A drone's two thin side shells, 1 mm thick, meet along the belly, above a landing skid. We need the upright web that backs this seam behind the main bulkhead and takes the landing load.

Measure aft from that bulkhead's rear face and up from the flat belly's outside. A second bulkhead, 4 mm thick, stands at 80 mm, with a slot 4.2 mm wide and 28 mm high for the web. Ahead of it, power equipment needs everything above 28 mm. Behind it lies a tray whose underside is at 71 mm, and a lip under the tray begins at 280 mm. The belly is flat to 134 mm and has risen 38.5 mm by the web's end. The skid's 2 mm rib takes load through the seam at 44, 122 and 194 mm, in openings 52 mm long and 4.6 mm wide. A hard landing puts up to 800 N on one of them. We build 40 a year.

The web is a flat profile loaded in its own plane, so I laser-cut it from 4 mm plywood. That is light, glues well to shells and bulkheads, and fits the 4.2 mm slot.

The lower edge follows the inside of the belly, 1.15 mm in from the outer surface, so it backs the seam all along. Three feet, each 50 mm long, pass through the openings to the outside and stand on the skid. The landing load therefore goes into the wood and not into the thin shells. If one foot takes all 800 N, it bears 800 / (50 x 2) = 8 MPa on the skid's rib.

The web is 28 mm high under the power equipment and through the second bulkhead. Behind that it rises to 71 mm and supports the tray. A 90 x 30 mm slot lightens this taller part. The web ends at 279 mm, 1 mm before the lip.

The model, in CadQuery:

```python
"""Rear keel. y runs aft and z up; the main bulkhead's rear face is at y = -44, and the flat belly's outside at z = 10."""

import math
import cadquery as cq

BOND = 0.15  # glue line under a skin
POD_ROWS = [
    (-768, 4, 143, 151, 3, 3, 0, 0, 0),
    (-764, 12, 135, 158, 9, 9, 1, 1, 1),
    (-755, 21, 127, 165, 14, 14, 3, 3, 2),
    (-730, 38, 106, 181, 19, 21, 6, 5, 2),
    (-685, 67, 74, 207, 23, 28, 12, 10, 2),
    (-612, 99, 46, 240, 24, 36, 17, 16, 2),
    (-515, 120, 26, 269, 22, 45, 14, 17, 2),
    (-400, 128, 14, 287, 19, 49, 11, 19, 1),
    (-260, 130, 10, 298, 16, 50, 5, 20, 0),
    (-60, 130, 10, 302, 16, 50, 4, 20, 0),
    (90, 130, 10, 302, 16, 50, 4, 20, 0),
    (200, 130, 36, 298, 16, 50, 4, 18, 0),
    (300, 118, 78, 293, 18, 46, 5, 14, 0),
    (402, 93, 134, 287, 22, 38, 6, 9, 1),
    (460, 73, 174, 282, 25, 30, 6, 6, 2),
    (492, 54, 198, 278, 25, 26, 3, 3, 1),
    (508, 36, 212, 274, 24, 24, 1, 1, 0),
]
POD_WALL = 1
KEEL_SLOPE = 0.03  # each half of the belly rises from the keel, for draft
PLY = 4
MAIN_Y = -48
AFT_Y = 36
CRADLE_Y = 246
KEEL_LAP = 38
LADEN_Z = 85
KEEL_FEET = (-160, -85, 0, 78, 150)
KEEL_FOOT = 50


def steps(a, b, n):
    return [a + (b - a) * k / n for k in range(n + 1)]


def faired(rows, at):
    """A row of a table, on curves that pass through the given ones and never overshoot them."""
    k = max(i for i in range(len(rows) - 1) if i == 0 or rows[i][0] <= at)
    h, out = rows[k + 1][0] - rows[k][0], []
    t = (at - rows[k][0]) / h
    for c in range(1, len(rows[0])):
        before, here, after = [(rows[i + 1][c] - rows[i][c]) / (rows[i + 1][0] - rows[i][0]) for i in (max(k - 1, 0), k, min(k + 1, len(rows) - 2))]
        p, q = [2 * here * r / (here + r) if here * r > 0 else 0 for r in (before, after)]
        out.append((1 + 2 * t) * (1 - t) ** 2 * rows[k][c] + t * (1 - t) ** 2 * h * p + t * t * (3 - 2 * t) * rows[k + 1][c] + t * t * (t - 1) * h * q)
    return out


def plate_of(bottom, top, thick):
    """A plate across x = 0, from a curve through the bottom's (y, z) points up to a level top."""
    return (
        cq.Workplane("YZ")
        .spline(bottom, parameters=list(range(len(bottom))))
        .lineTo(bottom[-1][0], top)
        .lineTo(bottom[0][0], top)
        .close()
        .extrude(thick / 2, both=True)
    )


def pod_row(y):
    return faired(POD_ROWS, y)


def pod_outside(y, t):
    """t runs round the section: 0 keel, 1 to 2 bilge, 2 to 3 side, 3 to 4 shoulder, 5 the top's middle, 10 keel again."""
    half, low, high, shoulder, bilge, crown, belly, bulge = pod_row(y)
    t %= 10
    side, t = (1, t) if t <= 5 else (-1, 10 - t)
    part = min(int(t), 4)
    f = t - part
    sin, cos = math.sin(f * math.pi / 2), math.cos(f * math.pi / 2)
    x, z = [(f * (half - bilge), low), (half - bilge + bilge * sin, low + bilge - bilge * cos), (half, low + bilge + f * (high - shoulder - low - bilge)),
            (half - shoulder + shoulder * cos, high - shoulder + shoulder * sin), ((1 - f) * (half - shoulder), high)][part]
    up, out = (z - low) / (high - low), x / half
    return cq.Vector(side * (x - bulge * out * (2 * up - 1) ** 2), y, z + (belly * out * out + KEEL_SLOPE * x) * (1 - up) - crown * out * out * up)


def pod_normal(y, t):
    return (pod_outside(y + 0.05, t) - pod_outside(y - 0.05, t)).cross(pod_outside(y, t + 1e-4) - pod_outside(y, t - 1e-4)).normalized()


def pod_point(y, t, inset=0):
    """The point of the section at y that lies this far under the outside."""
    n = pod_normal(y, t)
    flat = cq.Vector(n.x, 0, n.z)
    return pod_outside(y, t) - flat * (inset / flat.Length ** 2)


def pod_stations(y0, y1):
    return steps(y0, y1, max(round(abs(y1 - y0) / 16), 3))


def keel(y0, y1, top):
    """A web that backs the seam between the sides."""
    body = plate_of([(y, pod_point(y, 0.03, POD_WALL + BOND).z) for y in pod_stations(y0, y1)], top, PLY)
    for ys in [steps(y - KEEL_FOOT / 2, y + KEEL_FOOT / 2, 4) for y in KEEL_FEET if y0 < y < y1]:
        body = body.union(plate_of([(y, pod_row(y)[1]) for y in ys], KEEL_LAP, PLY))
    return body


web = keel(MAIN_Y + PLY + BOND, CRADLE_Y - 11, LADEN_Z - PLY)
notch = 2 * (AFT_Y - MAIN_Y)
openings = (
    cq.Workplane("YZ")
    .moveTo(AFT_Y + PLY + BOND - notch, KEEL_LAP)
    .rect(notch, LADEN_Z, centered=False)
    .moveTo(105, 54)
    .slot2D(90, 30)
    .extrude(PLY, both=True)
)

result = web.cut(openings)
```
